The head and foot boards of a hospital bed must lift out by hand in an emergency. Each stands on two posts; design the post. Datum is the deck's top surface, where the board's lower edge sits.

- Upward: a 15.9 mm reamed hole in the 25 mm thick polyethylene board, 122 mm deep. The post stays in the board for good.
- Downward: a steel socket from 3 to 83 mm below the datum. One socket has a 16.6 mm round bore; the other is a slot 17 mm wide.
- Staff push or pull with 500 N at the middle of the board's top edge, up to 415 mm above the datum, shared by two posts.
- Frequent removal, wet cleaning.
- 800 a year.

Half of 500 N at 415 mm puts 104 Nm into each post at deck level. A 16 mm round bar has a section modulus of 402 mm³, so the stress is 258 MPa; C45 yields at about 340 even untreated. A 14 mm bar would reach 386 and bend.

The post is 195 mm long. Of that, 120 mm goes into the board, because polyethylene is soft: spread over that length, the moment presses on it with under 3 MPa. The bar is 0.1 mm over the hole and knurled where it grips, so it stays when the board is pulled up. The other 75 mm slides into the socket, with 0.6 mm of play in the round one, and stops short of its lower end.

Bright bar already has the right diameter. The lathe only cuts a 2 mm lead-in at each end, which helps staff find the sockets, and rolls the knurl. Zinc plating protects it from cleaning water.

The model, in CadQuery:

```python
"""Board post. Its knurl, from 85 to 112 mm above the deck's top surface (z = 0), is not drawn."""

import cadquery as cq

POST_D = 16
POST_LENGTH = 75
POST_SUNK = 120


def post_profile():
    r = POST_D / 2
    return [(r - 2, POST_SUNK), (r, POST_SUNK - 2), (r, 2 - POST_LENGTH), (r - 2, -POST_LENGTH)]


profile = [(0, POST_SUNK), *post_profile(), (0, -POST_LENGTH)]

result = cq.Workplane("XZ").polyline(profile).close().revolve(360, (0, 0), (0, 1))
```
